Two toughened panes, 555 x 1555 mm, have to be held exactly 18 apart to make one insulating unit for a fridge door. Design the frame between them, for 2,000 doors a year.

Everything is centred on the glass. The steel in front has a window of 515 x 1515 with sharp corners, and your frame must not show in it. Round the outside a sealant is poured, which needs at least 5 mm up to the glass edge. The panes are laid on the frame with a thin line of butyl.

The air inside has to stay dry for the door's life, at 0 °C on one side and a humid 32 °C on the other, so there must be somewhere for a drying agent that reaches the gap but can't fall into it.

Every joint in this frame is a path for moisture, so I bend it from one tube about 4.1 m long, with a single joint in the middle of the top. The tube is aluminium 3003-H14, soft enough for the corners, 17.5 high and 8 wide with a 0.8 wall. Its hollow holds the desiccant.

The butyl is pressed to about 0.25 a side. On a tube 18 high it would set the panes 18.5 apart, so the tube is 17.5 high. The joint is a slit of 0.2, which by itself would let moisture in and the tube's ends slip out of line. So a plug-in connector, pushed into the hollow of 6.4 x 15.9 once the desiccant is in, holds the ends in line, and butyl over the slit closes it.

Outside, the frame measures 543 x 1543, which leaves 6 for the sealant. Inside it is 527 x 1527, hidden 6 behind the steel. The corners are the tight spot: bent to 24 on the middle line, or 20 inside, they would pass the window's sharp corner by only 0.2, and would show if the frame were laid 0.5 off towards the window. So the bend is 20 on the middle line, or 16 inside, which leaves 1.9.

Fifteen holes of 1.5 in each upright, 100 apart, open only to the gap, and the desiccant beads must be larger than that. Aluminium does conduct heat, so the glass edge runs colder than its middle.

CAD program (FreeCAD, mm):

```python
"""Pane spacer."""

import math

import FreeCAD as App
import Part
from FreeCAD import Vector

WINDOW_W = 515
WINDOW_H = 1515
PANE_GAP = 18
BUTYL = 0.25  # pressed between the spacer and each pane
SPACER_W, SPACER_WALL, SPACER_OUT, SPACER_R = 8, 0.8, 10, 20  # the frame between the panes; its middle lies SPACER_OUT outside the window
BREATHER_D, BREATHER_PITCH, BREATHERS = 1.5, 100, 15  # holes in each stile, through which its desiccant dries the gap
SPACER_X, SPACER_Y = WINDOW_W / 2 + SPACER_OUT, WINDOW_H / 2 + SPACER_OUT


def spacer_line(out, z):
    """The outline that lies so far outside the pane spacer's middle."""
    x, y, r = SPACER_X + out, SPACER_Y + out, SPACER_R + out
    m = r * (1 - math.sqrt(0.5))  # from the sides to the middle of a corner's arc
    edges = [
        Part.LineSegment(Vector(r - x, -y, z), Vector(x - r, -y, z)),
        Part.Arc(Vector(x - r, -y, z), Vector(x - m, m - y, z), Vector(x, r - y, z)),
        Part.LineSegment(Vector(x, r - y, z), Vector(x, y - r, z)),
        Part.Arc(Vector(x, y - r, z), Vector(x - m, y - m, z), Vector(x - r, y, z)),
        Part.LineSegment(Vector(x - r, y, z), Vector(r - x, y, z)),
        Part.Arc(Vector(r - x, y, z), Vector(m - x, y - m, z), Vector(-x, y - r, z)),
        Part.LineSegment(Vector(-x, y - r, z), Vector(-x, r - y, z)),
        Part.Arc(Vector(-x, r - y, z), Vector(m - x, m - y, z), Vector(r - x, -y, z)),
    ]
    return Part.Face(Part.Wire([e.toShape() for e in edges]))


def spacer_ring(wall):
    """The spacer's frame, drawn in by wall on all sides."""
    half = PANE_GAP / 2 - BUTYL - wall
    outer = spacer_line(SPACER_W / 2 - wall, -half).extrude(Vector(0, 0, 2 * half))
    inner = spacer_line(wall - SPACER_W / 2, -half).extrude(Vector(0, 0, 2 * half))
    return outer.cut(inner)


spacer = spacer_ring(0).cut(spacer_ring(SPACER_WALL))

# The tube's one joint: a plug-in connector holds the ends in line, and butyl closes the slit
slit = Part.makeBox(0.2, 2 * SPACER_W, 2 * PANE_GAP, Vector(-0.1, SPACER_Y - SPACER_W, -PANE_GAP))
spacer = spacer.cut(slit)

for i in range(BREATHERS):
    y = (i - (BREATHERS - 1) / 2) * BREATHER_PITCH
    spacer = spacer.cut(Part.makeCylinder(BREATHER_D / 2, 2 * SPACER_X, Vector(-SPACER_X, y, 0), Vector(1, 0, 0)))

result = spacer
Part.show(result)
```
